Three upright plates carry the motor and gears of a toy car. This board closes the car's tail low down, and holds the plates' rear ends in line between the side walls.

Heights are from the ground, widths from the car's middle, positive towards the near side.
- Walls: inner faces at 30.5 mm each side, with slots 5 mm high and 2.5 mm wide, centred 27 mm up.
- Plates: 2.5 mm thick, centred at 19.25, 3.75 and -12.75 mm. Each ends in a tab 5 mm high, centred 17.5 mm up, that enters from the front.
- A gear 28.7 mm in diameter turns between -2.7 and 0.3 mm, with 0.3 mm of play each way. Its axis is 34.1 mm up and 9.6 mm ahead of the board's front face.
- Keep 4 mm off the ground, and leave the gears in view from behind.
- Quantity: 50,000 a year.

Three tabs low down and two wall slots higher up set the outline. I use 2.5 mm plywood, cut by laser, so that all five joints come from one cut and keep their places to each other.

The slots for the plates end 15 mm above the ground. I leave 2.5 mm of wood below them, as much as the sheet is thick, so the lower edge is at 12.5 mm. In the middle the board stops at 26.5 mm, so the gears show above it. Only its ends rise to 30.5 mm, to carry the tabs in the walls.

The gear would still hit that upper edge, because at the board's front face its teeth reach down to 23.4 mm. A notch 5 mm wide and 4.5 mm deep lets it through. It has 1 mm at each side, more than the gear's 0.3 mm of play, and 9.5 mm of wood remains under it.

The model, in FreeCAD:

```python
"""Tail board, drawn lying flat: x is the width from the car's middle, y the height from the ground, and z runs forward
from the board's rear face."""

import math

import FreeCAD as App
import Part
from FreeCAD import Vector

PLY = 2.5
TAB = 5
GRIP = 0.3
INSIDE = 30.5  # from the middle to a wall
SKIRT_Z = 15
WAIST_Z = 30.5
TAIL_TAB = (59.3, 27)
TAIL_TOP = 26.5
CRADLE_X = 19.25
GEAR_PLATE_X = 3.75
PIN_PLATE_X = -12.75
FRAME_TAB_Z = 17.5
GEAR_W = 3
IDLER_X = 0.3


def symmetric(*points):
    """An outline given by its right half."""
    return [*points, *[(-x, y) for x, y in reversed(points)]]


def plate(points):
    """A piece of plywood with the given outline."""
    corners = [Vector(x, y, 0) for x, y in points]
    outline = Part.makePolygon([*corners, corners[0]])
    return Part.Face(outline).extrude(Vector(0, 0, PLY))


def wall_tabs(place):
    """Tabs that point out to the walls. They taper to lead in, and a round barb on each edge crushes in the slot."""
    root = TAB / 2
    tip = root - PLY / math.tan(math.radians(76))
    barb = (TAB + GRIP) / 2 - 1
    tab = plate([(INSIDE, place - root), (INSIDE + PLY, place - tip),
                 (INSIDE + PLY, place + tip), (INSIDE, place + root)])
    barbs = [Part.makeCylinder(1, PLY, Vector(INSIDE + PLY / 2, y, 0)) for y in (place - barb, place + barb)]
    right = tab.multiFuse(barbs)
    return right.fuse(right.mirror(Vector(0, 0, 0), Vector(1, 0, 0)))


board = plate(symmetric((INSIDE - 6, FRAME_TAB_Z - TAB), (INSIDE, SKIRT_Z), (INSIDE, WAIST_Z), (INSIDE - 2, WAIST_Z),
                        (INSIDE - 6, TAIL_TOP)))

# room for the idler gear
gear_room = Part.makeBox(GEAR_W + 2, 4.5, PLY, Vector(IDLER_X - GEAR_W / 2 - (GEAR_W + 2) / 2, TAIL_TOP - 4.5, 0))
slots = [
    Part.makeBox(PLY, TAB, PLY, Vector(x - PLY / 2, FRAME_TAB_Z - TAB / 2, 0))
    for x in (CRADLE_X, GEAR_PLATE_X, PIN_PLATE_X)
]

result = board.cut([gear_room, *slots]).fuse(wall_tabs(TAIL_TAB[1])).removeSplitter()
Part.show(result)
```
